A tall hood covers the upright motor on a robot's turntable, and its near side is still open. Please close it.

Datum: the turntable axis at floor level, x forward, z up. The hood's bent sheet gives the edge to follow: back at x −189, top at z 742, then a front that slopes from (172, 742) toward (225, 634). Its two top bends have a 4 mm outer radius.

The turntable's side wall is flush with the sheet's edge and ends at z 485. It has an M6 thread at (−25, 473); a post with another M6 stands at (−170, 510). The cast shoulder drum, up to Ø372, passes through this plane with its centre at (220, 523). It does not move against the hood, but castings vary. The robot's arm does move: it swings past on the outside, and its stop pegs sweep round the drum, out to 239 mm from its centre and only 5 mm outside the sheet's edge.

Expect grit, radiant heat and knocks, with no working load. Make 300 a year.

Nothing here needs depth, so this is a flat 2 mm plate in DC01, laser-cut and welded to the bent sheet before powder coating. It leaves 3 mm to the arm's stop pegs, so nothing may stand out from it where they pass.

Back, top and slope follow the sheet's outer edge, and both top corners have R4 to match its bends. The bottom edge is at z 462, which laps the turntable's wall by 23 mm and leaves the joint facing down, where water runs off.

Round the drum the plate is cut to a Ø378 arc. That is 3 mm clear of the drum at its largest, enough for a rough casting and for paint. Below the drum's centre the edge drops straight at x 31, so the hood can be lifted upward past the drum.

Two 6.6 mm holes take the M6 screws. They are reached from outside, with the hood in place. The nearer one is 250 mm from the drum's centre, so its screw head stays outside the pegs' sweep.

CAD program (FreeCAD, mm):

```python
"""J1 hood near side."""

import math
import FreeCAD as App
import Part
from FreeCAD import Vector

Y = Vector(0, 1, 0)
J2_FORWARD, J2_HEIGHT = 220, 523
HOOD_T = 2
CLEARANCE = {3: 3.4, 4: 4.5, 5: 5.5, 6: 6.6, 8: 9, 10: 11, 12: 13.5, 16: 17.5, 20: 22}
TUB_Y = (-235, 20)
DRUM_D = 372
J1_HOOD_BACK, J1_HOOD_Z, J1_HOOD_SLOPE = -189, (462, 742), ((172, 742), (225, 634))
J1_HOOD_NEAR_SCREWS = [(-170, 510), (-25, 473)]


def pierce(sheet, y, points, d, reach=4):
    """Laser-cut holes through the sheet that lies at y."""
    holes = [Part.makeCylinder(d / 2, 2 * reach, Vector(x, y - reach, z), Y) for x, z in points]
    return sheet.cut(holes)


clear = DRUM_D / 2 + 3
y = TUB_Y[1]
low, top = J1_HOOD_Z

# the sloping front runs down to the clearance circle round the drum
centre = Vector(J2_FORWARD, y, J2_HEIGHT)
front_top, front_low = [Vector(x, y, z) for x, z in J1_HOOD_SLOPE]
way = (front_low - front_top).normalize()
along = (centre - front_top).dot(way)
off = (centre - front_top).cross(way).Length
front_end = front_top + way * (along - math.sqrt(clear**2 - off**2))

arc_start = Vector(J2_FORWARD - clear, y, J2_HEIGHT)
arc_middle = centre + Vector(-1, 0, 1).normalize() * clear

outline = Part.makePolygon([
    front_end,
    front_top,
    Vector(J1_HOOD_BACK, y, top),
    Vector(J1_HOOD_BACK, y, low),
    Vector(J2_FORWARD - clear, y, low),
    arc_start,
])
arc = Part.Arc(arc_start, arc_middle, front_end).toShape()
plate = Part.Face(Part.Wire(outline.Edges + [arc])).extrude(Y * HOOD_T)

top_corners = [e for e in plate.Edges
               if abs(e.CenterOfMass.z - top) < 0.01 and abs(e.Length - HOOD_T) < 0.01]
plate = plate.makeFillet(2 * HOOD_T, top_corners)
plate = pierce(plate, y, J1_HOOD_NEAR_SCREWS, CLEARANCE[6])

result = plate
Part.show(result)
```
